Holds down the battery of a mobile robot, which brakes hard, leans when pushed and travels by van.

Datum: the battery's centre in plan, z = 0 on the steel deck.

- The battery is 165 mm wide in y and its top is at z = 180. It weighs 8.2 kg.
- A soft pad, 40 × 150 mm and 6 mm thick, lies on top and should be squeezed to 4 mm.
- The deck has four M5 threads at (±10, ±100).
- A plate crosses above, with its underside at z = 190. Keep at least 2 mm from it.
- Sideways, a hard stop of 2.5 m/s² makes the battery push with 20 N. Separate stops hold it lengthwise.
- For exchange, the battery slides out along x once this part is slackened.
- Dry indoor air; 20 a year.

There are only 10 mm between battery and plate, and the pad takes 4. A thin steel strap fits: 2 mm thick, it ends at z = 186 and leaves 4 mm free.

I bend it from 40 mm flat bar of S235 to a hat shape. Four bends need no special tool at this volume, and zinc plating is enough indoors.

The legs stand 167 mm apart inside, 1 mm from the battery on each side. They catch its 20 N sideways push, yet let it slide out once the screws are slack. The crown's underside is at z = 184, which squeezes the pad by a third and keeps the battery from rattling.

The feet reach out to y = ±110 and have two 5.5 mm holes each, over the deck's threads.

CAD program (OpenSCAD, mm):

```openscad
// Battery strap.

$fn = 96;
eps = 0.01;

clear_5 = 5.5;  // clearance hole, ISO 273 medium
sheet = 2;
bend_r = 2;
battery = [195, 165, 170];
battery_play = 1;
pad_fitted = 4;
skid_t = 10;
strap_w = 40;
strap_foot_y = 110;
strap_h = skid_t + battery[2] + pad_fitted;
strap_screws = [for (x = [-10, 10], y = [-100, 100]) [x, y]];

leg = battery[1] / 2 + battery_play + sheet / 2;
low = sheet / 2;
high = strap_h + sheet / 2;

// Area under the middle of the sheet, running on past the feet.
module under_strap() {
    run = 20;
    translate([-leg, -run]) square([2 * leg, high + run]);
    translate([-strap_foot_y - run, -run])
        square([2 * (strap_foot_y + run), low + run]);
}

// The area under the strap with rounded bends, grown by d.
module rounded_under(d) {
    r = bend_r + sheet / 2;  // bend radius at the middle of the sheet
    offset(r = d - r) offset(r = 2 * r) offset(delta = -r) under_strap();
}

// Section of the sheet, with bends of inside radius bend_r.
module bent_section() {
    intersection() {
        difference() {
            rounded_under(sheet / 2);
            rounded_under(-sheet / 2);
        }
        translate([-strap_foot_y, -1])
            square([2 * strap_foot_y, strap_h + sheet + 2]);
    }
}

difference() {
    rotate([90, 0, 90])
        linear_extrude(strap_w, center = true) bent_section();
    for (p = strap_screws)
        translate([p[0], p[1], -eps])
            cylinder(d = clear_5, h = sheet + 2 * eps);
}
```
